Please design the upper fairing for the middle of a drone's boom, where it passes under the wing. Datum: the axis of the boom's 45 mm tube, x forward.

- It closes the boom from x −408 to 309, against a lower half shell of 55 mm radius. Formers support the last 9 mm at each end, where the neighbouring covers have a 55 mm radius.
- The wing's underside is 43.5 mm above the axis at x −284 and rises to 47.5 mm at x 70.
- At x −205 and 70 stand blocks 60 mm wide and 38 mm high. Wing lugs, 4 mm thick and 22 mm long, come down beside them at 32 mm either side of the axis. M8 screws with 14 mm heads go in from both sides, 30 mm up.
- A 66 × 22 mm cable plug passes upward at x −93.

It sees only air loads, outdoors in sun and rain. We need 80 a year.

The tube carries the boom's loads, so this is only a skin: ASA, 1 mm thick, which stands sun and rain. At 80 a year one forming plug is enough, and a router trims the openings.

The shell is 55 mm high at its ends to meet its neighbours. Under the wing it sinks to 42–46 mm with a flat, full section. That leaves roughly 1.5 to 3 mm below the wing and about 3 mm or more above the 38 mm blocks. Such full flanks would grip the plug, so they lean in with 4° of draft at the rim, which eases to about 3° some 8 mm up, before the section curves in.

Four slots of 30 × 8 mm let the lugs through with 4 mm to spare at each end. Four 20 mm holes in the flanks pass the 14 mm screw heads and the key. The 76 × 72 mm window gives the cable plug 5 mm at each end.

The part in CadQuery (millimetres):

```python
"""Boom top."""

import math
import cadquery as cq

THIN_SKIN = 1
EDGE_GLUE = 0.15
DRAFT, OVERRUN = 4, 14
RIB = 4
PORT, STARBOARD = 1, -1
SIDES = (STARBOARD, PORT)
BOOM_ROWS = [(-1345, 27, 27, 2), (-1200, 27, 27, 2), (-1070, 29, 29, 2), (-935, 40, 40, 2), (-810, 61, 61, 2),
             (-722, 69, 69, 2), (-640, 64, 64, 2), (-572, 55, 55, 2), (-395, 55, 55, 2), (-290, 55, 42, 3.5),
             (-190, 55, 43, 4), (0, 55, 44, 4), (100, 55, 46, 4), (190, 55, 54, 2.8), (290, 55, 55, 2), (470, 55, 55, 2),
             (600, 65, 65, 2), (722, 70, 70, 2), (815, 64, 64, 2)]
BOOM_TOP = tuple((x, r, EDGE_GLUE / 2, high, n) for x, r, high, n in BOOM_ROWS)
BOOM_MIDDLE = (-408, 309)
HANGERS_X, HANGER_BOLT_Z, BOLT_ACCESS = (-205, 70), 30, 20
FORK = 60
BOOM_WINDOW, BOOM_WINDOW_X = (76, 72), -93


def blend(rows, x):
    """The sizes at x, on smooth curves through the rows that never overshoot them."""
    def rate(k, i):
        k = min(max(k, 0), len(rows) - 2)
        return (rows[k + 1][i] - rows[k][i]) / (rows[k + 1][0] - rows[k][0])

    def slope(k, i):
        before, after = rate(k - 1, i), rate(k, i)
        return 2 * before * after / (before + after) if before * after > 0 else 0

    k = min(max(sum(row[0] <= x for row in rows) - 1, 0), len(rows) - 2)
    a, b = rows[k], rows[k + 1]
    step = b[0] - a[0]
    t = (x - a[0]) / step
    return [a[i] + (b[i] - a[i]) * t * t * (3 - 2 * t) + step * t * (1 - t) * ((1 - t) * slope(k, i) - t * slope(k + 1, i))
            for i in range(1, len(a))]


def skin_point(rows, x, angle):
    """A point on a half body; angle runs from 0 at the port rim to 180 at the starboard rim."""
    half, rim, crown, n = blend(rows, x)
    across, up = math.cos(math.radians(angle)), math.sin(math.radians(angle))
    reach = (abs(across) ** n + max(up, 0) ** n) ** (-1 / n)
    lean = math.tan(math.radians(DRAFT)) * abs(crown - rim)
    return cq.Vector(x, (half - lean * reach * up * (1 - max(up, 0))) * reach * across, rim + (crown - rim) * reach * up)


def skin_normal(rows, x, angle):
    along = skin_point(rows, x + 0.1, angle) - skin_point(rows, x - 0.1, angle)
    around = skin_point(rows, x, angle + 0.1) - skin_point(rows, x, angle - 0.1)
    return around.cross(along).normalized()


def under_skin(rows, x, angle, depth):
    """The point of the section at x that lies so deep under the skin."""
    normal = skin_normal(rows, x, angle)
    return skin_point(rows, x, angle) - cq.Vector(0, normal.y, normal.z) * (depth / (1 - normal.x ** 2))


def stations(run_out, span):
    """Places of the loft's sections: evenly over a span of the body; and two past each end if it runs out."""
    count, past = round((span[1] - span[0]) / OVERRUN), 2 * run_out
    return [span[0] + (span[1] - span[0]) * k / count for k in range(-past, count + past + 1)]


def arch(rows, x, wall):
    """A section from rim to rim; inside a wall it runs on past both."""
    past = 10 if wall else 0
    return [under_skin(rows, x, angle, wall) for angle in range(-past, 181 + past, 10)]


def half_body(rows, wall, span):
    """The solid between rim and crown. With a wall: the room inside, which runs past the rim and both ends."""
    sections = []
    for x in stations(wall > 0, span):
        points = arch(rows, x, wall)
        sections.append(cq.Wire.assembleEdges([
            cq.Edge.makeSpline(points, parameters=[float(k) for k in range(len(points))]),
            cq.Edge.makeLine(points[-1], points[0]),
        ]))
    return cq.Workplane(obj=cq.Solid.makeLoft(sections))


def on_skin(rows, x, z, side=PORT):
    """A place on a half body at that height: z points out of the skin, x lies level along it."""
    low, high = 0, 90
    for _ in range(24):
        angle = (low + high) / 2
        low, high = (angle, high) if skin_point(rows, x, angle).z < z else (low, angle)
    angle = angle if side == PORT else 180 - angle
    normal = skin_normal(rows, x, angle)
    return cq.Plane(skin_point(rows, x, angle), cq.Vector(0, 0, 1).cross(normal), normal)


LUG_RADIUS = 11
BOOM_TOP_OPENINGS = [(BOOM_WINDOW_X, 0, *BOOM_WINDOW, 6),
                     *[(x, cheek * (FORK + RIB) / 2, 2 * LUG_RADIUS + 8, 8, 3.5) for x in HANGERS_X for cheek in SIDES]]
BOLT_ACCESSES = [on_skin(BOOM_TOP, x, HANGER_BOLT_Z + 2, side) for x in HANGERS_X for side in SIDES]

shell = half_body(BOOM_TOP, 0, BOOM_MIDDLE).cut(half_body(BOOM_TOP, THIN_SKIN, BOOM_MIDDLE))

for x, y, length, width, radius in BOOM_TOP_OPENINGS:
    shell = shell.cut(cq.Workplane("XY").box(length, width, 800).edges("|Z").fillet(radius).translate((x, y, 0)))

for seat in BOLT_ACCESSES:
    shell = shell.cut(cq.Workplane(seat).circle(BOLT_ACCESS / 2).extrude(7, both=True))

result = shell
```
